A palm-sized quadcopter receives its 2.4 GHz control signal through this antenna, which is soldered to a pad on the main board. With the middle of the board's top face as origin, y aft and z up, the pad is at (-7.6, 10.5, 0) mm. The cover's roof is nearly 21 mm up, the back of the camera reaches y = -3.3, and the foot of a video antenna, 3.3 mm thick, comes down to 11 mm above the board at (0, 3.2). It must keep its shape in flight and in falls, and 20,000 are wanted yearly.

A quarter wave at 2.4 GHz is about 31 mm, but the roof leaves less than 21 mm of height. So the wire can't stand straight on its pad, and part of its length has to lie flat.

It is 0.4 mm enamelled wire of hard-drawn phosphor bronze, cut and bent: easy to solder, insulated if it touches a neighbour, and stiff enough to stand alone. It rises 1.9 mm from the pad, runs about 11 mm level above the board, then climbs about 18 mm to a tip 19.1 mm up. Along the bends that makes 30.6 mm.

The climbing part passes beside the video antenna's foot with over 1 mm between them, and stays behind the camera. Both bends have a 1 mm radius, 2.5 times the wire, which spares the enamel.

Falls rule out soft copper. The wire weighs 0.034 g, centred 10 mm to the side of its pad; a 1 m fall stopped in 3 mm, about 330 g, loads its foot with 1.1 N mm, or 180 MPa. Soft copper yields at about 100 MPa and would stay bent; hard-drawn phosphor bronze yields above 500 MPa and solders as well. It springs back more, so it is bent a little past its shape. It also conducts less well, but over 31 mm that costs only a few per cent of the signal's power.

The model, in build123d:

```python
"""Control antenna, in the aircraft's axes: the middle of the board's top face is at (0, 0, 14.4)."""

from build123d import *

BOARD_T = 1.2
BOARD_Z = 13.2
BOARD_TURN = 45
BOARD_TOP = BOARD_Z + BOARD_T
WHIP_PAD_AT = (2, 12.8)
WHIP_D, WHIP_RISE, WHIP_BEND_R, WHIP_KNEE, WHIP_TOP = 0.4, 1.9, 1, (2.0, 4.6), (3.4, -1.0, 33.5)  # 31 mm quarter-wave wire, hard-drawn phosphor bronze to keep its shape in falls
BOARD = Location((0, 0, BOARD_Z), (0, 0, BOARD_TURN))


def whip_corners():
    foot = (BOARD * Location((*WHIP_PAD_AT, BOARD_T))).position
    return [foot, foot + Vector(0, 0, WHIP_RISE), Vector(*WHIP_KNEE, BOARD_TOP + WHIP_RISE), Vector(WHIP_TOP)]


with BuildPart() as whip:
    with BuildLine() as path:
        FilletPolyline(*whip_corners(), radius=WHIP_BEND_R)
    with BuildSketch(Plane(whip_corners()[0])):
        Circle(WHIP_D / 2)
    sweep(path=path.wire())

result = whip.part
```
